This cover keeps fingers off a pump's cooling fan and steers the fan's air. The fan is 124 mm across, turns at 1,725 rpm, and its blades end 53 in front of the body's end face, as does the shaft. The body offers four M5 holes in that face, 61 either side of the shaft axis and 65 above and below it. Its fins run lengthwise behind the face, from radius 65 to 88 about a point 7 below the axis, and they need the air.

ISO 13857 asks 10 mm behind slots of 4 to 6. The body may reach 110 °C. The cover may stand out 110 and must show that the shaft turns clockwise, seen from the front. Plan on 3,000 a year.

Air has to come in at the front and leave backwards, so the guard is a dome: grille in front, closed rounded shoulder, slotted rim of radius 82 over the fins. The shoulder turns the air that the fan throws outward.

The front grille has five rings of slots, 5 wide, crossed by twelve spokes. That opens about 46 cm², and the blades stay 11 or more behind it.

An open rim would not be safe. The gaps between the fins are 11 to 12 wide at the face, so a finger could pass through them and under the rim to the blades, about 39 away; ISO 13857 asks at least 100 there. A grille moulded across the rim would lock the mould's core in, so the rear grille is a second, flat moulding of the same polyamide, 2.5 thick. Its outer edge is let halfway into the rim's wall and spin-welded there, which makes the cover one piece. The welding machine has to stop it at the right angle, since its hole, of radius 66, lies about the fins' centre. Between an inner edge 2 wide and the rim's wall, 52 bars, 2 wide, leave slots of at most 7.6. Those ask 20, and the blades start 32 in front of the grille. The slots open about 41 cm². The bars cost the fins some air, so the body's temperature has to be measured with the cover on. The weld has to be tested on the first covers, since a loose grille could reach the fan. Lifted by 7, the cover passes over the fan.

Glass-filled polyamide takes the heat at the four ears and the rear grille, which lie on the hot body. The ears are 3.5 thick with 5.5 holes; the dome's wall is an even 2.5. Slots run along the mould's pull and the sides lean about 2°, so the grille and dome need no slides. An arrow 0.7 deep in the top of the dome shows the rotation and can't peel off. It is sunk across the pull, so it alone needs a small slide. It is painted to match the pump.

CAD program (FreeCAD, mm):

```python
"""Guard, with a rear grille welded in that closes its rim to fingers."""

import math

import FreeCAD as App
import Part
from FreeCAD import Vector

DRAFT = 1
EAR_X, EAR_Y, EAR_R, EAR_SCREW = 61, 65, 7.5, 5
GUARD_R, GUARD_SHOULDER, GUARD_CROWN, GUARD_BLEND, GUARD_WALL, EAR_T = 82, 64, 79, 39, 2.5, 3.5
BUTTON_R, BUTTON_TOP = 15.5, 84
SPOKES, SPOKE_W, SLOT_RINGS, GRILLE_R, GRILLE_PITCH, GRILLE_SLOT = 12, 4.5, 5, 18.5, 8.5, 5
REAR_T, REAR_HOLE, REAR_EDGE, FINS_Y, BARS, BAR_W = 2.5, 66, 2, -7, 52, 2  # the bars leave slots of at most 7.6
ARROW_Z, ARROW_FLOOR = 31, 79
ARROW = [(14, 0), (7, 3), (7, 1), (-6, 1), (-8, 3.5), (-12, 3.5), (-10, 0)]
EAR_AT = [(x, y) for x in (-EAR_X, EAR_X) for y in (-EAR_Y, EAR_Y)]


def outline(points):
    """A face through (x, y) or (x, y, corner radius)."""
    edges, corners = [], []
    for k, (x, y, *radius) in enumerate(points):
        p = Vector(x, y, 0)
        if not radius:
            corners.append((p,))
            continue
        r = radius[0]
        a = (Vector(*points[k - 1][:2]) - p).normalize()
        b = (Vector(*points[(k + 1) % len(points)][:2]) - p).normalize()
        half = a.getAngle(b) / 2
        reach = r / math.tan(half)
        middle = p + (a + b).normalize() * (r / math.sin(half) - r)
        corners.append((p + a * reach, middle, p + b * reach))
    for corner, following in zip(corners, corners[1:] + corners[:1]):
        if len(corner) == 3:
            edges.append(Part.Arc(*corner).toShape())
        edges.append(Part.LineSegment(corner[-1], following[0]).toShape())
    return Part.Face(Part.Wire(edges))


def turned(points):
    """A solid about z from its half section."""
    section = outline(points).rotated(Vector(0, 0, 0), Vector(1, 0, 0), 90)
    return section.revolve(Vector(0, 0, 0), Vector(0, 0, 1), 360)


def beside(points, t):
    """The same run of lines and corner radii, t to its left."""
    ways = [(Vector(*b[:2]) - Vector(*a[:2])).normalize() for a, b in zip(points, points[1:])]
    moved = []
    for p, a, b in zip(points, ways[:1] + ways, ways + ways[-1:]):
        q = Vector(*p[:2]) + Vector(0, 0, t).cross(a + b) * (1 / (1 + a.dot(b)))
        moved.append((q.x, q.y, *(r - t if a.cross(b).z > 0 else r + t for r in p[2:])))
    return moved


def dome(wall=0):
    """The guard's outer form, or the room inside its wall."""
    button_foot = GUARD_CROWN - (GUARD_CROWN - GUARD_SHOULDER) * BUTTON_R / GUARD_R
    form = [(GUARD_R, 0), (GUARD_R - 2, GUARD_SHOULDER, GUARD_BLEND), (BUTTON_R, button_foot, 1), (BUTTON_R - 0.5, BUTTON_TOP, GUARD_WALL + 0.3), (0, BUTTON_TOP)]
    (rim, _), *rest = beside(form, wall)
    return turned([(0, 0), (rim, 0), *rest])


def arrow():
    """Sunk in the top of the guard: the rotor turns clockwise."""
    mark = outline(ARROW + [(x, -z) for x, z in ARROW[-2:0:-1]])
    mark = mark.rotated(Vector(0, 0, 0), Vector(1, 0, 0), 90)
    mark = mark.translated(Vector(0, ARROW_FLOOR, ARROW_Z))
    return mark.extrude(Vector(0, GUARD_R, 0)).cut(dome(0.7))


sections = []
for z in (0, EAR_T):
    inset = z * math.tan(math.radians(2 * DRAFT))
    x, y, r = EAR_X + EAR_R - inset, EAR_Y + EAR_R - inset, EAR_R - inset
    section = outline([(x, y, r), (-x, y, r), (-x, -y, r), (x, -y, r)])
    sections.append(section.OuterWire.translated(Vector(0, 0, z)))
guard = Part.makeLoft(sections, True, True)
for x, y in EAR_AT:
    guard = guard.cut(Part.makeCylinder(EAR_SCREW / 2 + 0.25, EAR_T + 2, Vector(x, y, -1)))
guard = guard.fuse(dome()).removeSplitter()
guard = guard.cut(dome(GUARD_WALL))

spoke = Part.makeBox(GUARD_R, SPOKE_W, BUTTON_TOP, Vector(0, -SPOKE_W / 2, 0))
spokes = [spoke.rotated(Vector(0, 0, 0), Vector(0, 0, 1), k * 360 / SPOKES) for k in range(SPOKES)]
for k in range(SLOT_RINGS):
    inner = GRILLE_R + k * GRILLE_PITCH
    ring = Part.makeCylinder(inner + GRILLE_SLOT, BUTTON_TOP).cut(Part.makeCylinder(inner, BUTTON_TOP))
    guard = guard.cut(ring.cut(spokes))
guard = guard.cut(arrow())

# The rear grille is moulded apart, let halfway into the rim's wall and welded there
rear = Part.makeCylinder(GUARD_R - GUARD_WALL / 2, REAR_T).cut(Part.makeCylinder(REAR_HOLE, REAR_T, Vector(0, FINS_Y, 0)))
bar = Part.makeBox(GUARD_R, BAR_W, REAR_T, Vector(REAR_HOLE + FINS_Y, -BAR_W / 2, 0))
bars = [bar.rotated(Vector(0, 0, 0), Vector(0, 0, 1), k * 360 / BARS) for k in range(BARS)]
ring = Part.makeCylinder(GUARD_R, REAR_T).cut(Part.makeCylinder(REAR_HOLE + REAR_EDGE, REAR_T, Vector(0, FINS_Y, 0)))
guard = guard.fuse(rear.cut(ring.cut(bars)))

result = guard.removeSplitter()
Part.show(result)
```
